This is the main member of a balanced lifting arm, and joins its two pivots.

- At each end is a steel bearing boss, 80 mm in diameter. The axes are level, parallel and 1,400 mm apart. The rear boss is 96 mm long, the front one 66 mm, both centred on the link.
- Two upright plates, 100 mm high with inner faces 60 mm apart, grip the link's sides from the rear boss to 372 mm in front of its axis. All these pieces are welded together, and the bosses are bored afterwards.
- At the front pivot the link carries 1,520 N downwards, and 12 kN of pull or push along its length.
- A second link moves below. Its upper face comes within 70 mm of the centre line.
- Indoor use, 80 a year.

The plates set the width at 60 mm, and a square tube offers them flat sides. It also leaves 3 mm of the front boss free on each side for the weld. At 60 mm high it stays about 40 mm clear of the link below.

The worst section is where the plates end: 1,520 N x 1.028 m = 1.56 kN m. In 60 x 60 x 5 tube that is about 88 MPa, and the 12 kN adds 11. S355 bears this easily. Stiffness matters as much: the free length sags about 5 mm.

The tube is sawn to 1,342 mm and coped at both ends to the bosses' 40 mm radius, so the weld follows a close joint. The tips of the cope end flat, 29 mm from each axis, rather than run out into thin points. The bosses are bored after welding, so the tube's length needs no close tolerance.

The model, in build123d:

```python
"""Upper link. z lies along the pivots."""

import math
from build123d import *

LINK_L = 1400
LINK = 60
LINK_WALL = 5
BOSS_D = 80


def cope_start(radius, width, wall):
    """How far from a round piece's axis a tube that is coped to it begins."""
    return round(math.sqrt(max(radius**2 - (width / 2 - wall / 2) ** 2, 0)))


LINK_START = cope_start(BOSS_D / 2, LINK, LINK_WALL)
size = LINK
wall = LINK_WALL
start = LINK_START
end = LINK_L - LINK_START
copes = [(0, BOSS_D / 2), (LINK_L, BOSS_D / 2)]

with BuildPart() as tube:
    with BuildSketch(Plane.YZ.offset(start)):
        RectangleRounded(size, size, 1.5 * wall)
        RectangleRounded(size - 2 * wall, size - 2 * wall, 0.5 * wall, mode=Mode.SUBTRACT)
    extrude(amount=end - start)
    for x, radius in copes:
        with Locations((x, 0, 0)):
            Cylinder(radius, 2 * size, mode=Mode.SUBTRACT)

result = tube.part
```
